Only UL Class R fuses may fit a 400 A fused switch on a 200 kA supply, though other classes come in the same size. This part stands in the middle of each load-side fuse clip, between two copper leaves 6.35 mm apart, and blocks any blade without the Class R notch, which is 10.3 mm wide and 26 mm deep from the blade's edge. Heights count from the conductor under the clip: a threaded steel bar ends at 8 mm, with the tips of two M6 bolts 22 mm apart just showing; a 6 mm shoulder bolt crosses at 30 mm; a proper fuse seats with its edge at 34 mm; and the leaves start to flare at 60 mm. Fuses are pushed in by hand, indoors, and 3,000 of these parts are needed a year.

A tongue that fills the notch does the sorting. It is 9.5 mm wide, 0.4 mm clear on each side of the 10.3 mm notch, and its top is at 59.8 mm. A blade without a notch stops there, just where the leaves begin to grip, so it can't be pushed home. The tongue's top corners are bevelled to lead a notched blade on.

Below the tongue the key widens to 15 mm. The two shoulders at 34 mm carry the edge of a proper fuse and set its depth, 1 mm clear of the cross bolt.

The key hangs on that bolt by a 6.1 mm hole, and its square foot rests on the threaded bar, so it can't tip. At 15 mm the foot also passes between the M6 bolt tips, which are 22 - 6 = 16 mm apart.

It is laser cut from 5 mm mild steel and zinc plated. That thickness leaves 1.35 mm of play between the leaves, so the key doesn't hold them off the blade.

The model, in OpenSCAD:

```openscad
// Rejection key. Stands in a load clip up to its mouth, so that only a blade with the UL 248-12 Class R notch gets between the leaves.

$fn = 96;

CLIP_T = 2;
CLIP_LOW = 30;
NUT_BAR_T = 6;
FUSE_SEAT = CLIP_LOW + 4;
NOTCH_W = 10.3;
NOTCH_D = 26;
CAM_T = 5;

eps = 0.01;

w = NOTCH_W / 2 - 0.4;
top = FUSE_SEAT + NOTCH_D - 0.2;
half = [
    [7.5, CLIP_T + NUT_BAR_T],
    [7.5, FUSE_SEAT],
    [w, FUSE_SEAT],
    [w, top - 3],
    [w - 2, top]
];

difference() {
    linear_extrude(CAM_T)
        polygon(concat(half, [for (i = [len(half) - 1 : -1 : 0]) [-half[i].x, half[i].y]]));
    translate([0, CLIP_LOW, -eps])
        cylinder(d = 6.1, h = CAM_T + 2 * eps);
}
```
